- End stop for a microplate on a heated, shaking aluminium deck. It also keeps the plate from sliding sideways.
- Datum: middle of the plate's place, on the deck's top face; y toward this stop.
- The plate is 85.48 x 127.76 mm, ±0.25. Its end should meet the stop at y 64.2, and its long sides need guides at x ±43.1. Fingers must reach the rest of the long sides.
- The plate's flange reaches 5.2 mm above the deck. Plates are dropped in from above.
- The deck ends at y 71. Room toward the next plate's stop ends 53.75 mm to one side.
- Screws for plastic, 3 mm, come up through the deck at (±48, 65.3) and reach 6 mm above it.
- Springs press the plate on with up to 13 N; shaking adds 1 N.
- Up to 70 °C, wiped with ethanol. 3,000 a year.

The stop is screwed to hot aluminium at two points 96 mm apart. Over 50 K the deck grows 0.11 mm there, and an unfilled plastic would grow about four times as much and bow. PBT with 30% glass expands nearly as the metal does, and it stands ethanol.

It is a bar 106 mm long with a short post at each end. The posts reach back only to y 59.5, so the long sides stay open to fingers. At 8 mm high the rail stands above the flange, and its tapered faces and 0.8 mm chamfer guide the plate down.

A solid bar 6.8 mm thick would sink as it cools. Two channels from below leave walls of about 1.8 mm with a web between them, and smaller pockets core the posts. The screw holes are 2.6 mm across and 6.6 mm deep, blind, so the top stays closed and easy to wipe.

The model, in CadQuery:

```python
"""Front rail."""

import cadquery as cq

DECK = (212, 142, 6)
DECK_R = 4
NEST = (86.2, 128.4)
RAIL_L, RAIL_H, POST_Y, RAIL_HOLE = 106, 8, 59.5, (48, 65.3)


def rail_body():
    """One end of an SBS nest, drawn about the nest's middle: a bar with two corner posts."""
    back = DECK[1] / 2
    outline = (
        cq.Sketch()
        .push([(0, (POST_Y + back) / 2)])
        .rect(RAIL_L, back - POST_Y)
        .reset()
        .vertices(">Y")
        .fillet(DECK_R)
        .reset()
        .rect(*NEST, mode="s")
    )
    return (
        cq.Workplane("XY")
        .placeSketch(outline)
        .extrude(RAIL_H, taper=2)
        .faces(">Z")
        .edges()
        .chamfer(0.8)
    )


def pocket(x, y, length, width, r):
    """A round-cornered pocket, open at the bottom, that narrows upward."""
    outline = cq.Sketch().rect(length, width).vertices().fillet(r)
    return cq.Workplane("XY", origin=(x, y, 0)).placeSketch(outline).extrude(RAIL_H - 1.8, taper=1)


channels = [(-44, -1), (1, 44)]

part = rail_body()
for a, b in channels:
    part = part.cut(pocket((a + b) / 2, (NEST[1] + DECK[1]) / 4, b - a, 3, 0.8))
for s in (-1, 1):
    part = part.cut(pocket(s * RAIL_HOLE[0], POST_Y + 2.1, 6.4, 1.4, 0.6))

pins = (
    cq.Workplane("XY")
    .pushPoints([(s * RAIL_HOLE[0], RAIL_HOLE[1]) for s in (-1, 1)])
    .circle(2.6 / 2)
    .extrude(RAIL_H - 1.4)
)

result = part.cut(pins)
```
